At one end of a battery row, this part joins two AA cells that lie side by side with opposite poles, their axes 14.6 mm apart. It stands against the end wall in a space at least 29.4 mm wide, from 7.5 mm above the cells' axes to 5.6 mm below them; its two upper corners are rounded by 0.8 mm. A sprung plastic finger, up to 5 mm wide and midway between the cells, hangs 0.8 mm in front of the wall and snaps under the part's lower edge. One cell touches it with its raised plus end; the other is pressed by a coil spring of 4.4 mm inside diameter that is soldered to it. Expect 7 N per cell, 2.8 A at most, and hands that change cells often. Yearly need: 20,000.

A flat plate does the whole job, so it is stamped from 0.4 mm steel strip and nickel plated against corrosion and for a contact face that takes solder. It is 28.9 by 12.9 mm, which leaves about 0.25 mm at each side and 0.1 mm above and below. Its corners are rounded by 0.8 mm.

Steel conducts well enough here: over 14.6 mm, a section of 0.4 × 12.9 mm has about 0.4 mΩ, or 1 mV at 2.8 A.

Two equal dimples, 0.8 mm high, stand on the cells' axes. One gives the plus end a defined point to touch. The other, 4.2 mm across its foot, centres the 4.4 mm spring for soldering. As both are alike, one shape of punch forms them. The middle stays flat, so the finger can slide past and catch the edge.

CAD program (CadQuery, mm):

```python
"""Double contact, drawn lying flat: x runs across the row from midway between the cells, y up from their axes, z from the end wall toward the cells.

BAY_ROOF and CELL_Z, the heights of the space's top and of the cells' axes, count from the floor under the robot.
"""

import cadquery as cq

BAY_ROOF = 33.5
ROW_HALF = 14.85
CELL_OFFSET = 7.3
CELL_Z = 26.0
CONTACT_T, DIMPLE_D, DIMPLE_H = 0.4, 2.6, 0.8
CONTACT_LOW = -5.5

CONTACT_HIGH = BAY_ROOF - 0.1 - CELL_Z
DOUBLE_OUTLINE = [(0.4 - ROW_HALF, CONTACT_LOW), (ROW_HALF - 0.4, CONTACT_LOW), (ROW_HALF - 0.4, CONTACT_HIGH), (0.4 - ROW_HALF, CONTACT_HIGH)]
DOUBLE_DIMPLES, CONTACT_CORNER = [(-CELL_OFFSET, 0), (CELL_OFFSET, 0)], 0.8

cone = cq.Solid.makeCone(DIMPLE_D / 2 + DIMPLE_H, DIMPLE_D / 2, DIMPLE_H)
dimples = cq.Workplane("XY").pushPoints(DOUBLE_DIMPLES).eachpoint(lambda loc: cone.moved(loc))

plate = (
    cq.Workplane("XY")
    .polyline(DOUBLE_OUTLINE)
    .close()
    .extrude(CONTACT_T)
    .edges("|Z")
    .fillet(CONTACT_CORNER)
    .union(dimples.translate((0, 0, CONTACT_T)))
    .cut(dimples)
)

result = plate
```
